- The arm of a waiter robot is a 25 mm square aluminium tube, upright at the shoulder. This part joins the tube's inboard face to the shoulder flange, and lets the arm be taken off.
- Datum: the shoulder axis, which crosses the tube's centre line.
- Flange: 70 mm across and 12 mm thick, with 6.6 mm holes on a 55 mm circle at 45 degrees for M6 x 20 screws from its far side. A 19.8 mm pilot stands 4 mm proud, and so does a 5 mm dowel, 21 mm behind the axis.
- The arm must hang at the same angle on every robot, or the two hands won't be level.
- Load: 29 N m about the axis, with the tray's whole load on one arm.
- During assembly a collar with a 36 x 70 mm window slides over tube and plate together.
- 400 a year.

Tube and plate together must pass a 36 mm window, which leaves 11 mm for the plate. It is 8 mm thick, so the pair measures 33 mm, and the M6 x 20 screws get 8 mm of thread behind the 12 mm flange.

The plate is laser-cut from aluminium 6061-T6, which welds to the tube, as a 56 mm square with 8 mm corners. The screw circle puts the threads 19.4 mm from the centre lines. That leaves 8.6 mm to the edge, and about 4 mm between thread and tube for the weld. The four screws share 29 N m as 264 N each.

Welding pulls the plate out of true, so its threads and the reamed dowel hole are made afterwards, in a jig that hangs the centre bore on a 19.8 mm peg, like the pilot, and holds the forearm at its angle. The hole then fixes the angle of the hand, whatever the weld did, provided that the hand is pressed down while the four screws are tightened. The 20 mm centre bore takes the pilot and is cut with the outline. Without the peg, a bore that the weld leaves 0.2 mm too high or low would turn the arm by about half a degree, as the dowel is only 21 mm from the axis. The pilot's 0.2 mm of play in the bore would likewise let it turn by 0.1 / 21 rad, or 0.27 degrees, either way. With the hand pressed down, the top of the bore rests on the pilot as it did on the peg, and the tray's load keeps it there.

The model, in CadQuery:

```python
"""Shoulder plate. z runs outward along the shoulder axis, from the flange's face to the tube; x points backward."""

import math
import cadquery as cq


def sin(degrees):
    return math.sin(math.radians(degrees))


def cos(degrees):
    return math.cos(math.radians(degrees))


def ring(diameter, *angles):
    return [(diameter / 2 * cos(a), diameter / 2 * sin(a)) for a in angles]


PIN_D = 5
PIN_FIT = 0.02
STUB_PIN_R = 21
STUB_PILOT = 20
PAD_W, PAD_T, PAD_HOLES = 56, 8, ring(55, 45, 135, 225, 315)
PAD_TAP = 6

plate = (
    cq.Workplane("XY")
    .box(PAD_W, PAD_W, PAD_T, centered=(True, True, False))
    .edges("|Z")
    .fillet(8)
    .faces(">Z")
    .workplane(origin=(0, 0, PAD_T))
    .hole(STUB_PILOT)
    .pushPoints(PAD_HOLES)
    .hole(PAD_TAP)
    .pushPoints([(STUB_PIN_R, 0)])
    .hole(PIN_D + PIN_FIT)
)

result = plate
```
